A 20 mm air cylinder, bored through an aluminium block, needs its blind end closed. Depths are from the block's end face, on the bore's axis.
- The seat is a 22 mm recess to a shoulder at 6.4, then the 20 mm bore, whose lead-in ends at 7.1.
- A DIN 472 22 x 1 circlip in a groove from 3.3 to 4.4 holds the part in.
- It must seal 10 bar, a push of 314 N.
- The piston comes to 12.5, and up to 1.5 mm nearer in a hard blow.
- An air passage opens into the bore from 12.05 to 14.55 and must stay free.
- A depot must be able to take the part out and re-seal it with hand tools.
- Filtered air, no oil; 3,000 a year.

A plain turned disc does this: 6061-T6 bar, anodised. The flange, 21.8 across and 1.9 thick, rests on the shoulder, which puts its outer face at 4.5. That leaves 0.1 mm past the groove's inner wall, so the circlip can spring in.

The 19.94 spigot centres the plug and ends at 10.9. This is short of the air passage and 1.6 mm from the piston, just more than the blow takes up.

A groove with a 17.6 floor, 2 wide, takes a 17 x 1.5 O-ring. Its depth is (20 - 17.6) / 2 = 1.2 mm, a squeeze of a fifth. It starts 3.2 from the outer face, at a depth of 7.7, so the ring lies past the lead-in. The plug has no thread: circlip pliers free it, and it is pushed out from inside the bore.

CAD program (CadQuery, mm):

```python
"""Rear plug."""

import cadquery as cq

BORE = 20
EDGE = 0.3  # edge break and small lead-in
RECESS_D = 22  # takes a DIN 472 22 x 1 circlip
FLANGE_D = RECESS_D - 0.2
FLANGE_T = 1.9
SPIGOT_D = BORE - 0.06
PLUG_L = 6.4
O_GROOVE_D = 17.6
O_GROOVE_W = 2
O_GROOVE_Z = 3.2


def turned(outline):
    """A solid of revolution about z from (radius, z) corners."""
    return cq.Workplane("XZ").polyline(outline).close().revolve(360, (0, 0), (0, 1))


def flat_ring(d, bore, thickness):
    return cq.Workplane("XY").circle(d / 2).circle(bore / 2).extrude(thickness)


def closure_outline():
    """The plug's flange and spigot, as (radius, z) from the outer face inward."""
    flange, spigot = FLANGE_D / 2, SPIGOT_D / 2
    return [
        (flange - EDGE / 2, 0),
        (flange, EDGE / 2),
        (flange, FLANGE_T),
        (spigot, FLANGE_T),
        (spigot, PLUG_L - EDGE),
        (spigot - EDGE, PLUG_L),
    ]


blank = turned([(0, 0), *closure_outline(), (0, PLUG_L)])
groove = flat_ring(RECESS_D, O_GROOVE_D, O_GROOVE_W)
plug = blank.cut(groove.translate((0, 0, O_GROOVE_Z)))

result = plug
```
